- Needed: 200 a year, one for each robot.
- Protects the control board on the back of a small fighting robot, which often falls on its back.
- Datum: the middle of the board's hole pattern; x sideways, z up.
- Board: x ±26, from z −26.5 to 29, its corners rounded by 2 mm.
- Four M3 posts at (±22.5, ±17) stand 18 mm off the board and carry the cover.
- Leads come out at the sides, between board and cover, and a switch at the board's lower edge is worked by finger. Both need the space between board and cover to stay open at the edges.
- Indoors; the user removes it to reach the plugs.

Because the leads and the switch need open edges, the cover is a flat plate and not a box. It is laser-cut from 1.5 mm 5052-H32, with no folds.

It only has to be larger than the board, so that a fall on the back lands on the plate. At 54 × 58 mm it stands out 1 mm at each side, 0.5 mm at the foot and 2 mm at the top. The two top corners are sloped, down to the board's own corners, and all corners are rounded by 2 mm.

Four 3.4 mm holes match the posts. The 18 mm gap behind the plate stays free for plugs and fingers.

The part in CadQuery (millimetres):

```python
"""Back cover, drawn flat about the middle of the hole pattern: y here is the brief's z, and z runs from the plate's inner face away from the board.
COVER_FOOT, BOARD_Z and BACK_TOP are heights above the robot's hip axes."""

import cadquery as cq

T = 1.5
M3_CLEAR = 3.4
COVER_FOOT = 46
BOARD_Z = 73
BOARD_HOLES = [(x, y) for x in (-22.5, 22.5) for y in (-17, 17)]
BACK_W, BACK_TOP = 54, 104

foot, top = COVER_FOOT - BOARD_Z, BACK_TOP - BOARD_Z

cover = (
    cq.Workplane("XY")
    .polyline([
        (BACK_W / 2, foot),
        (BACK_W / 2, top - 3),
        (BACK_W / 2 - 8, top),
        (-BACK_W / 2 + 8, top),
        (-BACK_W / 2, top - 3),
        (-BACK_W / 2, foot),
    ])
    .close()
    .extrude(T)
    .edges("|Z")
    .fillet(2)
    .faces(">Z")
    .workplane(origin=(0, 0, 0))
    .pushPoints(BOARD_HOLES)
    .hole(M3_CLEAR)
)

result = cover
```
